- Spans the two posts of a rover's sensor arch. The posts' inner faces are 800 mm apart and have 6 mm T-slots running upward.
- The upper of the two bars carries a camera gimbal of 0.6 kg under its middle, on two M5 screws 96 mm apart. The gimbal's centre of mass lies about 75 mm below the bar's axis, and its moment of inertia about that axis is about 0.0052 kg m².
- Aerial mounts hook over it 308 mm to each side of the middle and are screwed from the front. They fit a square of 20 mm and are open below.
- The other bar carries cables only, but must be interchangeable.
- With the gimbal on it, the bar should not swing below 20 Hz.
- Heights and mounts change between campaigns.
- Outdoors; 4 a year in all.

The aerial mounts set a width of 20 mm, and mounts that move call for slots on every side. A 20 x 20 slotted profile in 6063-T6 gives both. It is sawn to 800 mm from anodised stock and gets no other work, so the two bars are the same.

Small corner brackets hold its ends to the posts' slots. The gimbal hangs from nuts in the lower slot, and the aerial mounts use the front one.

The question is stiffness. The section's second moment is about 7500 mm⁴. Taken as hinged at both ends, its stiffness is 48 x 69 000 x 7500/800³ = 48 N/mm. With the gimbal and half of the bar's own 0.39 kg, it swings up and down at about 39 Hz, nearly twice the limit.

Twist comes closer, as the gimbal hangs so low. The slotted section's torsion constant is only about 800 mm⁴. With both ends held, the bar's middle resists twist with 4 x 26 000 x 800/800 = 104 000 N mm per radian. Against the gimbal's inertia that alone gives 22.5 Hz, and with the bar's sideways give about 21 Hz. This is only just over the limit, and brackets that yield would use it up, so the bar must be tapped and its swing measured with the gimbal on before the first campaign. If it falls below 20 Hz, both bars must become 20 x 40, set on edge: that section is closed in its middle and far stiffer in twist, and the aerial mounts still hook over it.

The part in build123d (millimetres):

```python
"""Crossbar, drawn upright: z runs along it from one end, and its four sides are alike."""

from math import radians, tan
from build123d import *

RAIL_Y = 410
SPAN = 2 * RAIL_Y - 20
SLOT = [(3.1, 0), (3.1, 1.8), (5.5, 1.8), (5.5, 3.4), (2.8, 6.1)]  # half width, depth
CORE_D, PROFILE_EDGE = 4.2, 0.8
PITCH = {3: 0.5, 4: 0.7, 5: 0.8, 6: 1, 8: 1.25, 16: 1.5}
Z = Vector(0, 0, 1)
CUT = Mode.SUBTRACT


def frame(at, z=Z, x=None):
    return Location(Plane(origin=at, x_dir=x, z_dir=z))


def full_depth(hole):
    """How deep the drill's full diameter goes: three pitches past a blind thread."""
    return hole.depth + (3 * PITCH[hole.tap] if hole.tap and hole.blind else 0)


def bore(holes):
    """Cuts a table of holes into the part that is being built."""
    tools = []
    for h in holes:
        r, deep = h.d / 2, full_depth(h)
        wall = [(h.sink / 2, 0), (r, h.sink / 2 - r)] if h.sink else [((h.tap or h.d) / 2, 0)]
        wall += [((h.tap or h.d) / 2, h.depth)] + ([(r, h.depth), (r, deep)] if deep > h.depth else [])
        point = deep + (r * tan(radians(31)) if h.blind else 0)
        section = Face(Wire.make_polygon([(u, 0, w) for u, w in [(0, 0), *wall, (0, point)]]))
        tools.append(Solid.revolve(section, 360, Axis.Z).moved(frame(h.at, h.along)))
    add(tools, mode=CUT)


def polygon(points, mode=Mode.ADD):
    """A polygon through points listed either way round."""
    area = sum(a[0] * b[1] - a[1] * b[0] for a, b in zip(points, points[1:] + points[:1]))
    return Polygon(*(points if area > 0 else points[::-1]), align=None, mode=mode)


def pierce(d, points):
    with Locations(*points):
        Circle(d / 2, mode=CUT)


def profile_cores(cells):
    return [(20 * i - 10 * (cells - 1), 0) for i in range(cells)]


def profile_outline(cells):
    """The section of a slotted profile, 20 x cells wide and 20 high."""
    half, points = 10 * cells, []
    for turn, along, out, slots in ((0, half, 10, [x for x, _ in profile_cores(cells)]), (90, 10, half, [0])):
        notch = [(-w, d) for w, d in SLOT] + SLOT[::-1]
        side = [(PROFILE_EDGE - along, 0), *[(x + w, d) for x in slots for w, d in notch], (along - PROFILE_EDGE, 0)]
        points += [(out - d, u) if turn else (u, d - out) for u, d in side]
    return points + [(-x, -y) for x, y in points]


PROFILE_HOLLOW = [(2.7, -8.2), (2.7, -6.2), (6.1, -2.8), (6.1, 2.8), (2.7, 6.2), (2.7, 8.2)]
PROFILE_HOLLOW += [(-x, -y) for x, y in PROFILE_HOLLOW]
cells = 1
length = SPAN
holes = ()

with BuildPart() as bar:
    with BuildSketch():
        polygon(profile_outline(cells))
        pierce(CORE_D, profile_cores(cells))
        if cells == 2:
            polygon(PROFILE_HOLLOW, CUT)
    extrude(amount=length)
    for hole in holes:
        bore([hole])

result = bar.part
```
